Housing for the compressed springs that help a robot's shoulder. It rocks about 24° each way between two fixed ears. Origin midway on the rocking axis, x along it, z toward the rod's exit.
- Ears' inner faces at x = ±160. Pins of 40 mm reach in to x = ±136.3 and run in needle bearings 47 across and 20 wide.
- Springs 250 mm outside push a 254 mm plate, whose rear face travels from z = -170 to 49.
- Front cover at z = 270: 262 mm spigot, twelve M10 screws on 288. It pulls forward with up to 23 kN.
- The rod's tail and nut, back to z = -196, must be reachable from behind, then covered.
- If the rod is unpinned, the plate must land on something solid. Two screws must then be able to push it forward with 8 kN.
- Needed: 800 a year.

The pull is no problem for the wall: 23 kN over a 14 mm ring of 272 mm mean diameter is 2 MPa. Ductile iron cast round one core gives the closed shape and both bosses in one piece.

The core is held at both ends, by the wide front mouth and a 90 mm port at the back. The port also gives access to the rod's nut. As cast, the inside is 258 mm across, 2 mm clear of the plate all round, and only the front is bored to 262 for the cover.

At the back the room narrows in a shallow cone, about 7 mm behind the plate's last position, so a loose plate lands on iron. Two M12 threads through the back wall take the pushing screws, 4 kN each. The 92 mm bosses are faced at x = ±158, 2 mm from the ears, and bored 20 mm deep for the bearings.

The back wall has no breather holes. The 140 mm rear cap, which covers the wall out to about 70 mm from the axis, would shut any beneath it, and the air needs none further out: at the plate's top speed, 0.44 m/s, it passes the 2 mm gap at 14 m/s, which costs under 20 N, and the front cover has four breather holes of its own.

The model, in CadQuery:

```python
"""Balancer can."""

import math
import cadquery as cq

WAYS = {"+X": (1, 0, 0), "-X": (-1, 0, 0), "+Y": (0, 1, 0), "-Y": (0, -1, 0), "+Z": (0, 0, 1), "-Z": (0, 0, -1)}
PITCH = {3: 0.5, 4: 0.7, 5: 0.8, 6: 1, 8: 1.25, 10: 1.5, 12: 1.75, 16: 2, 20: 2.5, 24: 3}
LEAD = 0.6  # lead-in chamfer of seats and shaft ends


def spot(way, x=0, y=0, z=0):
    """A place on a face, with its z out of the metal."""
    along = (0, 1, 0) if "X" in way else (1, 0, 0)
    return cq.Workplane(cq.Plane((x, y, z), along, WAYS[way]))


CAN_R, CAN_BORE, CAN_RIM, CAN_BACK, CAN_FRONT, CAN_PORT = 143, 262, 156, -205, 270, 90
CAN_BOSS, CAN_BOSS_D = 158, 92
PIN_D, PIN_BEARING, PIN_BEARING_WIDE = 40, 47, 20
END_CAP_AT = spot("-Z", z=CAN_BACK)
CAN_FRONT_AT = spot("+Z", z=CAN_FRONT)
CAN_PLUG_AT = spot("-Z", 36, 102, CAN_BACK + 13)


def spun(corners):
    """A solid of revolution about z through corners (radius, z)."""
    return cq.Workplane("XZ").polyline(corners).close().revolve(360, (0, 0, 0), (0, 1, 0))


def ring_at(z):
    """Selects the round edge about z at this height."""
    return cq.selectors.NearestToPointSelector((0, 0, z))


def seat(place, d, depth):
    """A bored seat with a lead-in chamfer."""
    r = d / 2
    tool = spun([(0, -depth), (r, -depth), (r, -LEAD), (r + LEAD, 0), (0, 0)]).val()
    return place.eachpoint(lambda loc: tool.moved(loc), True)


def tapped(places, d, depth, over=0):
    """Tapped holes with their pilot drillings. over: metal that stands above the place."""
    r, core, deep = d / 2, (d - PITCH[d]) / 2, depth + 3 * PITCH[d]
    point = core / math.tan(math.radians(140 / 2))
    tool = spun([(0, -deep - point), (core, -deep), (core, -depth), (r, -depth), (r, over), (0, over)]).val()
    return places.eachpoint(lambda loc: tool.moved(loc), True)


# can
body = (
    spun([(0, CAN_BACK), (80 - 4 / 6, CAN_BACK), (80, CAN_BACK + 1), (CAN_R, CAN_BACK + 20), (CAN_R, CAN_FRONT - 46),
          (CAN_RIM, CAN_FRONT - 32), (CAN_RIM, CAN_FRONT), (0, CAN_FRONT)])
    .edges(ring_at(CAN_BACK + 20)).fillet(28)
    .edges(ring_at(CAN_FRONT - 46)).fillet(15)
    .edges(ring_at(CAN_FRONT - 32)).fillet(5)
)

# pin bosses, rounded as cast and then faced
bosses = (
    cq.Workplane("YZ").circle(CAN_BOSS_D / 2).extrude(CAN_BOSS + 4, both=True)
    .faces("<X or >X").edges().fillet(6)
    .intersect(cq.Workplane("XY").box(2 * CAN_BOSS, CAN_BOSS_D + 10, CAN_BOSS_D + 10))
)
body = body.union(bosses)

# cavity
r = CAN_BORE / 2 - 2
cavity = (
    spun([(0, CAN_BACK + 18), (90, CAN_BACK + 18), (r, CAN_BACK + 29), (r, CAN_FRONT + 10), (0, CAN_FRONT + 10)])
    .edges(ring_at(CAN_BACK + 29)).fillet(6)
)
body = body.cut(cavity)

# cover pilot and cap pilot
body = body.cut(seat(CAN_FRONT_AT, CAN_BORE, 8)).cut(seat(END_CAP_AT, CAN_PORT, 20))

# bearing seats and pin ends
for place in (spot("+X", CAN_BOSS), spot("-X", -CAN_BOSS)):
    body = body.cut(seat(place, PIN_BEARING, PIN_BEARING_WIDE))
    body = body.cut(place.circle(PIN_D / 2 + 1).extrude(-PIN_BEARING_WIDE - 2))

# cover screws, cap screws and jacking threads
body = body.cut(tapped(CAN_FRONT_AT.polarArray(288 / 2, 15, 360, 12), 10, 19))
body = body.cut(tapped(END_CAP_AT.polarArray(116 / 2, 0, 360, 4), 6, 10))
body = body.cut(tapped(END_CAP_AT.polarArray(116 / 2, 45, 360, 2), 12, 24))

# grease port
body = body.cut(CAN_PLUG_AT.circle(20 / 2).extrude(9)).cut(tapped(CAN_PLUG_AT, 10, 14))

# eyebolt threads
body = body.cut(tapped(spot("+Y", 0, CAN_RIM, CAN_FRONT - 16), 10, 19, over=1))

result = body
```
